A robot's wire feeder is live at welding voltage and must not touch the steel plate that carries it. This part goes between them. The feeder weighs 3.3 kg; its flat foot is 94 mm wide, and two screws 70 mm apart hold it, 12 mm above its lower edge, the first 20 mm in from one side. Each screw clamps with up to 9 kN and passes an insulating bush of 9 mm diameter, which stands 3.7 mm out of the plate towards the feeder; its 22 mm flange bears on the far side of the plate, which is 4 mm thick. The plate ends 18 mm above the screws, and most of the foot's width reaches higher. Warm, dusty air surrounds it. 400 a year are built.

What is needed is a flat sheet that insulates and does not creep under the screws. Phenolic laminate does both: the clamping force stays near the screws, and the second stands only 4 mm from the foot's side, so its 9 kN bears on roughly 300 mm², what the foot covers of a 26 mm circle under the bush's flange. That is about 30 MPa, little for a laminate that bears over 200 MPa flatwise, where a soft plastic would slowly let the screws go slack. I take 4 mm sheet. The bushes reach 3.7 mm into it, so the clamping force goes through the sheet and not through the bushes' shanks, and none of the plate's steel is left bare along the screws. The sheet is routed to 110 by 38 mm with 4 mm corners, and stands out past the foot's lower edge and both its sides. Two 9.2 mm holes, 70 mm apart and 15 mm above the sheet's lower edge, fit over the bushes.

The dust sets the sheet's size. One of 100 by 30 mm would carry the clamping force as well, but it would end 15 mm above the screws, 3 mm short of the plate's top edge, and so leave a groove 4 mm wide between the live foot and the plate, which metal dust from the welding can fill; at one side the foot would overhang it by 5 mm, and the slot behind can clog likewise. So the sheet reaches 23 mm above the screws, 5 mm past the plate's top edge, and at that side 5 mm past the foot. This puts the holes off the middle both ways, and a sheet that is upside down or back to front still fits over the bushes, but opens a slot again. An ink mark in the corner that belongs at the top, beside the first screw, shows the fitter the way.

The model, in build123d:

```python
"""Feeder insulator."""

from build123d import *

INSULATOR_T = 4
FEEDER_BOLTS = [(-30, 232), (40, 232)]
INSULATOR = (110, 38)  # reaches past the plate's top edge and the foot's sides, so that metal dust can't bridge them
INSULATOR_AT = (0, 236)
BUSH_HOLE = 9.2
size = INSULATOR
r = 4
bolts = [(u - INSULATOR_AT[0], w - INSULATOR_AT[1]) for u, w in FEEDER_BOLTS]
d = BUSH_HOLE
thickness = INSULATOR_T

with BuildSketch() as sketch:
    RectangleRounded(*size, r)
    with Locations(*bolts):
        Circle(d / 2, mode=Mode.SUBTRACT)
with BuildPart() as cover:
    extrude(sketch.sketch, thickness)

result = cover.part
```
